A gripper head slides along a beam, and an energy chain brings it power and air. The chain forms a lying loop: its lower leg rests on the beam, and its upper leg ends on the head. A post on the head holds that upper end.

Measured from the top of the head's deck plate:
- lower leg's centre line: 40 mm below;
- distance between the centre lines of the two legs: at least 340 mm;
- the chain's end plate, 10 mm thick, is welded on the post, and the chain's centre line runs 28 mm above it.

The post is welded to the deck, centred 50 mm from the deck's edge. Chain pull: about 100 N. The head is stress relieved after welding. Four posts a year.

Height comes first. With a 300 mm post, the upper leg runs 300 + 10 + 28 = 338 mm above the deck. The lower leg is 40 mm below it, so the loop is 378 mm high, which is 38 mm more than it needs.

The load hardly matters: 100 N at 338 mm makes 34 Nm and about 2 MPa in a 60 × 60 × 5 tube. What counts is a steady foot and a decent area under the end plate. A 60 mm tube gives both, and leaves 20 mm to the deck's edge for the weld.

S355 tube, cut square at both ends, is all it takes. Deck and end plate seal it, so one wall has a 6.6 mm vent at mid-length.

The model, in OpenSCAD:

```openscad
// Chain post, drawn lying down: its foot on the deck is at x = 0, and +x is up.

$fn = 96;
eps = 0.01;

CLEARANCE = 6.6;  // M6, ISO 273, medium

// Chain post, along x
w = 60;
h = 60;
wall = 5;
length = 300;


module rectangle_rounded(w, h, r) {
    offset(r = r)
        square([w - 2 * r, h - 2 * r], center = true);
}


// Section of a cold-formed tube.
module profile() {
    difference() {
        rectangle_rounded(w, h, 2 * wall);
        rectangle_rounded(w - 2 * wall, h - 2 * wall, wall);
    }
}


difference() {
    rotate([90, 0, 90])
        linear_extrude(length)
            profile();

    // vent
    translate([length / 2, 0, h / 2 - wall - eps])
        cylinder(d = CLEARANCE, h = wall + 2 * eps);
}
```
